Holds the window in front of a stereo camera's lens, in the nose of a drone that flies through hot smoke. Each aircraft has two, so 100 are needed a year.

Distances run forward from the floor of the seat in the sensor panel.

- Seat: 15.9 mm bore in a printed plastic panel. Its floor is a ledge from 12.6 mm diameter outward.
- Window: fused silica disc, 10 mm in diameter, 1 mm thick, fitted before the part goes into the panel.
- Lens barrel: 8.5 mm in diameter; its front stands 0.5 mm forward of the seat's floor and must not touch the window.
- Clear opening before the lens: at least 8 mm.
- Pressure behind the window: up to 1 kPa above the outside.
- Air at 100 °C, and 200 °C for 10 s.

The window needs a true, flat seat that stays so in heat that softens plastic. A turned ring of aluminium 6061-T6 gives that, and at 100 a year a lathe needs no special tooling. It is anodised grey.

The ring is 3 mm thick and 15.4 mm in diameter, which leaves 0.25 mm all round in the printed bore for adhesive.

A 10.1 mm bore runs 2 mm deep from the back and ends at a 1 mm lip with an 8.2 mm opening. The window goes in from behind and rests on the lip's 0.95 mm wide ledge, of which it covers 0.9 mm when centred. Pressure inside therefore pushes it onto its seat and not out of it.

Behind the window, 1 mm of bore remains. The lens barrel reaches 0.5 mm into it, with 0.8 mm of clearance round its side, and stays 0.5 mm from the glass.

The outer edges have 0.2 mm chamfers, so the ring enters its seat easily.

The model, in CadQuery:

```python
"""Eye bezel."""

import cadquery as cq

EYE_D = 15.5
EYE_CLEAR = 8.2
BEZEL_T, BEZEL_LIP, GLUE_PLAY = 3, 1, 0.1
EYE_WINDOW = 10


def bezel_profile(seat, clear, window):
    r, bore = (seat - GLUE_PLAY) / 2, (window + GLUE_PLAY) / 2
    return [(bore, 0), (r - 0.2, 0), (r, 0.2), (r, BEZEL_T - 0.2), (r - 0.2, BEZEL_T), (clear / 2, BEZEL_T), (clear / 2, BEZEL_T - BEZEL_LIP), (bore, BEZEL_T - BEZEL_LIP)]


result = (
    cq.Workplane("XZ")
    .polyline(bezel_profile(EYE_D, EYE_CLEAR, EYE_WINDOW))
    .close()
    .revolve(360, (0, 0, 0), (0, 1, 0))
)
```
